Eleven cables and an air tube rise through the slewing axis of a robot and twist as it turns ±165°. Above the turret's deck a bought rubber grommet grips them. This part carries the grommet.

- The grommet presses into an 80 mm round hole. Its body is 14 mm long, and its lip is 90 mm across.
- Two hexagon posts stand either side of the cables, 176 mm apart, with the hole's centre midway. Each post is 13 mm across flats and has an M8 thread in its end.
- The part must not turn or tilt when the cables twist, and must carry 100 N along them.
- Edges must not cut cables or hands.
- Needed: 200 a year.

The grommet needs a stiff ring, and the posts need two ears. Both fit in one flat blank, cut by laser from 10 mm S235, then drilled, tumbled and painted. Tumbling takes off the sharp edges near the cables.

The ring is 104 mm across, which leaves 12 mm of metal round the 80 mm hole. The ears have a 12 mm radius and run into the ring along straight tangents. Each has a 9 mm hole, with 7.5 mm of metal round it. The M8 heads stay well outside the grommet's lip.

The 10 mm thickness supports most of the grommet's 14 mm body, so it sits square. At the middle, 100 N gives 100 x 176 ÷ 4 = 4,400 N mm on two strips of 12 x 10, or 11 MPa. Two screws 176 mm apart resist the twist.

CAD program (CadQuery, mm):

```python
"""Harness plate."""

import math
import cadquery as cq

CLEARANCE = {3: 3.4, 4: 4.5, 5: 5.5, 6: 6.6, 8: 9, 10: 11, 12: 13.5, 16: 17.5, 20: 22, 24: 26}


def polar(radius, angle):
    return radius * math.cos(math.radians(angle)), radius * math.sin(math.radians(angle))


GROMMET = 80
HARNESS_PLATE = 104
HARNESS_THICK = 10
HARNESS_PCD = 176
POST_SCREW = 8
EAR_RADIUS = 12


def harness_plate_blank():
    ear, middle = HARNESS_PCD / 2, HARNESS_PLATE / 2
    # the straight flanks touch the ears and the middle at this angle
    angle = math.degrees(math.acos((middle - EAR_RADIUS) / ear))
    ex, ey = polar(EAR_RADIUS, angle)
    mx, my = polar(middle, angle)
    return (
        cq.Workplane("XY")
        .moveTo(ear + ex, -ey)
        .threePointArc((ear + EAR_RADIUS, 0), (ear + ex, ey))
        .lineTo(mx, my)
        .threePointArc((0, middle), (-mx, my))
        .lineTo(-ear - ex, ey)
        .threePointArc((-ear - EAR_RADIUS, 0), (-ear - ex, -ey))
        .lineTo(-mx, -my)
        .threePointArc((0, -middle), (mx, -my))
        .close()
        .moveTo(0, 0)
        .circle(GROMMET / 2)
        .extrude(HARNESS_THICK)
    )


plate = (
    harness_plate_blank()
    .faces(">Z")
    .workplane(origin=(0, 0, HARNESS_THICK))
    .pushPoints([(HARNESS_PCD / 2, 0), (-HARNESS_PCD / 2, 0)])
    .hole(CLEARANCE[POST_SCREW])
)

result = plate
```
